A fitter sets a door closer's power with this part, using a hex key from outside; clockwise must be stronger. Depths run inward from the end plug's outer face.

The plug has a Ø10.1 hole to 7.5 mm, countersunk to Ø15 outside. Next come a Ø12.5 seal room to 9.5 mm, a cone to Ø13.2 at 10.5 mm, and a Ø16.5 recess to 13 mm. A 10 × 1.5 O-ring sits in the room, its bore squeezed to 9.5 mm, and the part is pushed out through it. A 0.8 mm wire ring in the countersink then keeps it there.

Inside, a spring plate 10 mm long, tapped M8 × 1.25 left-hand, countersunk at 90 degrees to Ø9.5 on its outer side and kept from turning, must travel 13 mm. It pushes outward with up to 2,450 N, in oil at up to 50 bar. Make 100,000 a year.

The thrust goes from the plate's thread to a 16 × 3 mm collar, which bears in the plug's recess. The load on the thread's core is 2,450 / 32.8 mm² = 75 MPa, so soft C10C will do. It is cold-headed, its thread and groove are rolled, and it is zinc plated.

The threaded end is 24 mm long: 13 mm of travel, 10 mm of plate and 1 mm over. The lead angle is about 3 degrees, so the thread holds its setting.

The 10 mm stem has to pass a seal squeezed to 9.5 mm. A 20 degree cone brings its tip down to 9.3 mm. The wire ring's groove has a square outer wall for the ring to bear on, but its inner wall is a 20 degree ramp, so it doesn't cut the seal. A 5 mm hex socket, 5 mm deep, takes the key.

The model, in FreeCAD:

```python
"""Adjusting screw."""

from math import cos, radians, sin, tan

import FreeCAD as App
import Part
from FreeCAD import Vector

GLAND_LEAD, GLAND_ANGLE = 1, 20  # cones lead the adjuster's seal into its plug and onto its stem (ISO 3601-2), edges rounded
PLUG_L = 13
SCREW_D, SCREW_PITCH, SCREW_L = 8, 1.25, 24  # left-handed, so that clockwise is stronger
COLLAR_D, COLLAR_T, COLLAR_SUNK, STEM_D, SOCKET, SOCKET_DEPTH = 16, 3, 2.5, 10, 5, 5
SNAP_WIRE = 0.8
SNAP_Z = 1.2


def turned(contour):
    """A solid of revolution about z, from (diameter, z) corners."""
    points = [Vector(d / 2, 0, z) for d, z in [(0, contour[0][1]), *contour, (0, contour[-1][1])]]
    face = Part.Face(Part.makePolygon(points + points[:1]))
    return face.revolve(Vector(0, 0, 0), Vector(0, 0, 1), 360)


STEM_L = PLUG_L - COLLAR_SUNK
COLLAR_Z = STEM_L + COLLAR_T
GLAND_FLARE = 2 * GLAND_LEAD * tan(radians(GLAND_ANGLE))
SCREW_BLANK = round(SCREW_D - 0.65 * SCREW_PITCH, 1)
SCREW_END = COLLAR_Z + SCREW_L
SCREW_HEAD = [(STEM_D - GLAND_FLARE, 0), (STEM_D, GLAND_LEAD), (STEM_D, STEM_L), (COLLAR_D, STEM_L), (COLLAR_D, COLLAR_Z)]
SNAP_ROOT, SNAP_END, SNAP_RAMP = STEM_D - SNAP_WIRE, SNAP_Z + SNAP_WIRE, SNAP_WIRE / 2 / tan(radians(GLAND_ANGLE))
SNAP_GROOVE = [(STEM_D, SNAP_Z), (SNAP_ROOT, SNAP_Z), (SNAP_ROOT, SNAP_END), (STEM_D, SNAP_END + SNAP_RAMP)]

run_out = COLLAR_Z + SCREW_PITCH
screw = turned(SCREW_HEAD + [(SCREW_BLANK, COLLAR_Z), (SCREW_BLANK, run_out), (SCREW_D, run_out), (SCREW_D, SCREW_END)])

groove_points = [Vector(d / 2, 0, z) for d, z in SNAP_GROOVE]
groove_face = Part.Face(Part.makePolygon(groove_points + groove_points[:1]))
groove = groove_face.revolve(Vector(0, 0, 0), Vector(0, 0, 1), 360)

socket_r = SOCKET / cos(radians(30)) / 2
corners = [Vector(socket_r * cos(radians(a)), socket_r * sin(radians(a)), 0) for a in range(0, 360, 60)]
socket = Part.Face(Part.makePolygon(corners + corners[:1])).extrude(Vector(0, 0, SOCKET_DEPTH))

result = screw.cut(groove).cut(socket)
Part.show(result)
```
